- Takes a bought caster's threaded stem at one corner of a robot's welded frame, and carries the load post above it.
- Datum: the caster's swivel axis at the top of a 3 mm steel tray, which has a 13.5 mm hole there.
- The stem is M12 x 1.75 and reaches 12 mm above the tray. Its 22 mm hexagon tightens against the tray from below.
- The post is a 30 mm square steel tube, welded on top. Its centre is 6.5 mm toward the robot's middle lengthwise and 2 mm outward. Lengthwise the offset is mirrored between front and rear corners.
- Worst load, on a sill: 600 N upward and 225 N horizontal, both at the wheel's axle, 38 mm from the swivel axis and 94 mm below the tray, and both tilting the stem the same way.
- Yearly need: 2,000, preferably all alike.

The tray is too thin to hold an M12 thread, so a solid block goes between it and the post. Flat S235 bar, 30 x 12, needs only a saw cut and one tapped hole, and it welds to both neighbours.

The load tilts the stem with 600 x 0.038 + 225 x 0.094 = 44 Nm. Against the edge of the hexagon, 11 mm from the axis, that pulls the thread with 4.0 kN. Twelve millimetres give nearly seven turns, about 190 mm² in shear, so 21 MPa.

The width matches the post. The post's far edge lies 21.5 mm from the swivel axis; 1 mm more for the weld makes 22.5, and I use that length to both sides. At 45 mm long and symmetrical lengthwise, one piece fits front and rear. The hole sits 2 mm off the middle of the width, and a half turn suits it to the other side.

CAD program (CadQuery, mm):

```python
"""Caster seat. Its origin is the middle of its underside, 2 mm outward of the swivel axis; Y points outward."""

import cadquery as cq

PAD_Y = 205
CASTER_X = 305.5
CASTER_Y = 203
TUBE = 30
PAD_T = 12
POST_X = 299  # the load post's centre, lengthwise from the robot's middle
SEAT_LENGTH = 2 * (CASTER_X - POST_X + TUBE / 2 + 1)

result = (
    cq.Workplane("XY")
    .rect(SEAT_LENGTH, TUBE)
    .moveTo(0, CASTER_Y - PAD_Y)
    .circle(12 / 2)  # M12 for the caster's stem
    .extrude(PAD_T)
)
```
